People steady and push a 175 kg robot by a grab handle on each side of its tower, and hang the radio pendant on it. The pendant's spring clip fits a round bar 16 mm across and needs 60 mm of straight length. The handle stands on two flat steel foot plates in one plane, which is the datum; their centres are 241.3 mm apart. With the pendant off, a gloved hand has to close round the bar without touching the tower. Allow for one person heaving with 300 N at mid-length. The surroundings are dusty and the handle gets knocked. Two go on each robot, 200 a year.

The clip sets the bar at 16 mm, and a bent tube of that size makes the whole handle in one piece. It is mild steel S235 with a 2 mm wall, which welds to the steel feet and is powder-coated with them.

Taken as a simple beam, 300 N at mid-length gives 300 × 241 / 4 = 18 N m. The tube's section modulus is 275 mm³, so the stress is 66 MPa against a yield of 235 MPa.

The bar's centreline stands 50 mm off the feet, which leaves 42 mm behind it for a gloved hand. The bends have a 24 mm centreline radius, one and a half diameters. Between them 193 mm stays straight, which is ample for the pendant's 60 mm clip, or for a gloved hand when the pendant is off.

CAD program (FreeCAD, mm):

```python
"""Handle. Its feet stand on z = 0, the first at the origin and the second along x."""

import math
import FreeCAD as App
import Part
from FreeCAD import Vector

SKIN = 2
HANDLE_FEET = ((52, 1006), (131, 1234))
HANDLE_D = 16
HANDLE_OUT = 50
HANDLE_R = 24

span = math.dist(*HANDLE_FEET)
bend = HANDLE_R * (1 - math.sqrt(0.5))

p1 = Vector(0, 0, 0)
p2 = Vector(0, 0, HANDLE_OUT - HANDLE_R)
p3 = Vector(HANDLE_R, 0, HANDLE_OUT)
p4 = Vector(span - HANDLE_R, 0, HANDLE_OUT)
p5 = Vector(span, 0, HANDLE_OUT - HANDLE_R)
p6 = Vector(span, 0, 0)
path = Part.Wire([
    Part.LineSegment(p1, p2).toShape(),
    Part.Arc(p2, Vector(bend, 0, HANDLE_OUT - bend), p3).toShape(),
    Part.LineSegment(p3, p4).toShape(),
    Part.Arc(p4, Vector(span - bend, 0, HANDLE_OUT - bend), p5).toShape(),
    Part.LineSegment(p5, p6).toShape(),
])


def sweep(radius):
    profile = Part.Wire([Part.makeCircle(radius)])
    return path.makePipeShell([profile], True, False)


handle = sweep(HANDLE_D / 2).cut(sweep(HANDLE_D / 2 - SKIN))

result = handle
Part.show(result)
```
